The lifting drive of an easel bolts to the back of the shelf's steel beam, whose wall is only 1.6 mm thick. This part gives the drive a firm seat. Positions are from the crank-shaft axis.

- Beam: 44.5 mm tall, centred on the axis; its back is flat over the middle 38 mm, between rounded corners
- Drive casing: 60 mm wide, with a 12.7 mm thick flange
- Four M6 × 20 screws with 1.6 mm washers, at 22 mm to each side and 11 mm above and below
- Shaft housing, 23.8 mm across, passes through without touching
- Lift: 600 N upwards, 46.5 mm behind the seat
- The drive must come off for service
- 300 a year

The beam's wall is too thin for threads, so a mild steel plate, 80 × 44.5 × 6.35 mm, is welded behind it and tapped M6 in four places. After the flange and washer, each screw has 5.7 mm left. The plate takes all of it without the screw reaching the beam.

The lift makes 600 N × 46.5 mm = 28 Nm at the seat. Prying about the plate's upper edge, that puts about 380 N on each lower screw, a light load for M6.

The plate stands 10 mm wider than the casing on each side, which leaves its ends clear for welding. Its height matches the beam's. The 24.5 mm hole clears the shaft housing by about 0.3 mm all round. The outline is laser-cut; holes and threads are drilled and tapped in a jig.

CAD program (FreeCAD, mm):

```python
"""Gear pad. Welded behind the beam, it takes the screws of the gear case."""

import FreeCAD as App
import Part
from FreeCAD import Vector

INCH = 25.4  # tube, bar and sheet come in inch sizes
PLATE = 6.35
CORNER_R = 3
BEAM_H = 1.75 * INCH
CASE_PAD_W, CASE_SCREWS = 80, [(x, z) for x in (-22, 22) for z in (-11, 11)]  # about the crank shaft
HOUSING_HOLE = 24.5


def plate(w, h, r, thickness):
    box = Part.makeBox(w, h, thickness, Vector(-w / 2, -h / 2, 0))
    upright = [e for e in box.Edges if abs(e.tangentAt(e.FirstParameter).z) > 0.99]
    return box.makeFillet(r, upright)


pad = plate(CASE_PAD_W, BEAM_H, CORNER_R, PLATE)
holes = [Part.makeCylinder(HOUSING_HOLE / 2, PLATE + 2, Vector(0, 0, -1))]
for x, y in CASE_SCREWS:
    holes.append(Part.makeCylinder(6 / 2, PLATE + 2, Vector(x, y, -1)))  # M6
pad = pad.cut(holes)

result = pad
Part.show(result)
```
